A robot joint has a hollow motor shaft at 3,000 rpm with a cable harness through it. Something must keep the two apart over the whole length.

- The motor shaft's bore is 13 mm. The harness is 5 mm thick and twists as the joint turns.
- Front: the piece is fixed in the joint's output flange, in a 12 mm bore that opens into a recess 2.5 mm deep. It turns with the flange at up to 30 rpm.
- Rear: it runs in a plastic bush of 12.2 mm bore and 2.7 mm depth, the first 0.4 mm of it a lead-in, whose floor lies 89.7 mm behind the recess's floor.
- A rubber lip seal, which turns with the motor, rubs on its outside and keeps grease in the gear. The lip's free bore is 11.46 mm.
- The front end takes a bought cable fitting for a 10 mm bore.
- We build 1,600 joints of this size a year.

Between a 13 mm spinning bore and a 10 mm cable fitting there is room for a wall of about 1 mm. The tube is Ø11.96 outside and 10 mm inside, which leaves 0.52 mm to the shaft. It is turned from 6061-T6.

The seal's lip runs at 1.9 m/s (π × 12 mm × 50 a second), which would wear bare aluminium. The tube is hard anodised, which also suits the bush at the rear.

A head, Ø15 and 1 mm thick, stops on the floor of the flange's recess and fixes the tube's depth while the adhesive sets. It stays below the flange's face.

Behind the head the tube is 89 ±0.1 mm long, so it ends 0.7 mm short of the bush's floor. A gap of 0.2 mm would be too little: the usual tolerance on such a length is ±0.3 mm (ISO 2768-m), and the gear, motor housing and brake between flange and bush add theirs, so some tubes would rub on the floor and push at the bush. The 0.7 mm leaves 0.6 mm for the other parts, and the tube still stands 2 mm deep in the bush. The last 0.7 mm tapers to 11.16 mm (30° to the axis), which helps it through the seal's lip, out of sight in the gear, and into the bush. The full diameter reaches 1.3 mm into the bush, and 0.6 mm if the tube's 0.1 mm and the other parts' 0.6 mm both fall short. With a taper 1 mm long, that would be 0.3 mm, which ends in the bush's lead-in.

The model, in FreeCAD:

```python
"""Cable tube 20. Turns with the output and keeps the harness off the motor shaft. It is hard anodised, for the input seal and the bush that run on it.
z = 0 on the output flange's face, z toward the front; the recess's floor, from which the brief measures, lies at z = -2.5."""

import FreeCAD as App
import Part
from FreeCAD import Vector

OUT_RECESS = 2.5
CUP_AT = 14.5
FRONT_WALL = 6.5
END_TURNS = 3.5
REAR_PLATE = 5.5
TUBE_OD = 12
TUBE_ID = 10
TUBE_HEAD = (15, 1)
BRAKE_LENGTH = 10
POST = 5
BUSH_FLOOR = 0.8
TUBE_GAP = 0.7  # from the tube's end to the bush's floor; the length behind the head is held to +-0.1
FIT = 0.02


class Size:
    """One of the three joint modules, named for its strain wave gear."""
    def __init__(self, cup_length, stack):
        self.cup_length = cup_length
        self.stack = stack

    mouth = property(lambda s: CUP_AT + s.cup_length)
    gear_end = property(lambda s: s.mouth - 1.5)
    stator_at = property(lambda s: s.gear_end + FRONT_WALL + 0.5 + END_TURNS)
    plate_at = property(lambda s: s.stator_at + s.stack + END_TURNS + 0.5)
    brake_at = property(lambda s: s.plate_at + REAR_PLATE)
    board_at = property(lambda s: s.brake_at + BRAKE_LENGTH + POST)


LARGE = Size(29, 16)


def section(points):
    """Half section of a round piece, from (diameter, z) pairs."""
    corners = [Vector(d / 2, 0, z) for d, z in points]
    return Part.Face(Part.makePolygon(corners + corners[:1]))


def cable_tube_profile(s):
    d, top, end = TUBE_OD - 2 * FIT, TUBE_HEAD[1] - OUT_RECESS, BUSH_FLOOR + TUBE_GAP - s.board_at
    return [(TUBE_ID, top), (TUBE_HEAD[0], top), (TUBE_HEAD[0], -OUT_RECESS), (d, -OUT_RECESS), (d, end + 0.7), (d - 0.8, end), (TUBE_ID, end)]


s = LARGE

tube = section(cable_tube_profile(s)).revolve(Vector(0, 0, 0), Vector(0, 0, 1), 360)

result = tube
Part.show(result)
```
